Cables rise through the middle of a robot's turning reducer inside a plastic tube that must stand still. This part holds the tube from the carriage's back plate.

1. The tube's axis is vertical, 67.5 mm in front of the back plate.
2. The tube's head is 26.08 mm in diameter and 8 mm high. Half way up it has a groove 3.2 mm wide, 24 mm in diameter, for a locking screw. Take the groove's middle as height 0.
3. Two M4 screws come through the back plate at height 0, 11 mm either side of the axis.
4. A pulley spins above, its underside at height 5.5. Keep at least 1 mm clear.
5. The cables pull with up to 20 N in any direction and try to twist the tube.
6. The tube must come out for service. 300 a year.

The pulley leaves 4.5 mm above the screw line, so I make the arm 8 mm thick, 4 mm each way. It then clears the pulley by 1.5 mm and supports the head over its full height.

The arm is a straight bar 36 mm wide with a round end, milled from 6061 plate and anodised. A 26 mm bore presses on the 26.08 mm head, with 5 mm of wall round it. An M3 set screw from the front, 6 mm long, passes that wall and reaches 1 mm into the groove. It locks the tube against twist and pull, and backs out for service.

The rear end takes the two M4 screws in threads 10 mm deep, so the arm needs no flange. Pulled down with 20 N at 67.5 mm, the 36 × 8 root sees about 3.5 MPa.

CAD program (CadQuery, mm):

```python
"""Liner arm. Reaches from the carriage's back to under the turn reducer.

The tube's axis is x = y = 0. The arm's underside is z = 0, so the brief's height 0 is z = 4.
"""

import cadquery as cq

SHEET = 1.5
PITCH = {2: 0.4, 2.5: 0.45, 3: 0.5, 4: 0.7, 5: 0.8, 6: 1, 8: 1.25}

WIDTH = 250
HALF = WIDTH / 2
INSIDE = HALF - SHEET
UPRIGHT_T = 16
UPRIGHT_Y = INSIDE - UPRIGHT_T
BLOCK_H = 28
BACK_T = 12
BACK_Y = UPRIGHT_Y - BLOCK_H - BACK_T
LINER_SEAT = 26
LINER_HEAD = 8
LINER_Z = 54
LINER_ARM_W = 36
LINER_ARM_SCREWS = [(x, LINER_Z + LINER_HEAD / 2) for x in (-11, 11)]


def tap(m, depth):
    """A blind thread, its core drilled two pitches further."""
    core = m - PITCH[m]
    end = depth + 2 * PITCH[m]
    return (
        cq.Workplane("XY")
        .polyline([
            (0, 0),
            (m / 2, 0),
            (m / 2, -depth),
            (core / 2, -depth),
            (core / 2, -end),
            (0, -end - 0.3 * core),
        ])
        .close()
        .revolve(360, (0, 0), (0, 1))
    )


LINER_SCREW = (
    cq.Workplane("XZ", origin=(0, -LINER_ARM_W / 2, LINER_HEAD / 2))
    .circle(3 / 2)
    .extrude(-LINER_ARM_W / 2)
)

arm = (
    cq.Workplane("XY")
    .circle(LINER_ARM_W / 2)
    .extrude(LINER_HEAD)
    .union(
        cq.Workplane("XY").box(
            LINER_ARM_W, BACK_Y, LINER_HEAD, centered=(True, False, False)
        )
    )
    .faces(">Z")
    .workplane(origin=(0, 0, 0))
    .hole(LINER_SEAT)
    .cut(LINER_SCREW)
)
for x, z in LINER_ARM_SCREWS:
    arm = arm.cut(tap(4, 10).translate((x, BACK_Y, z - LINER_Z)))

result = arm
```
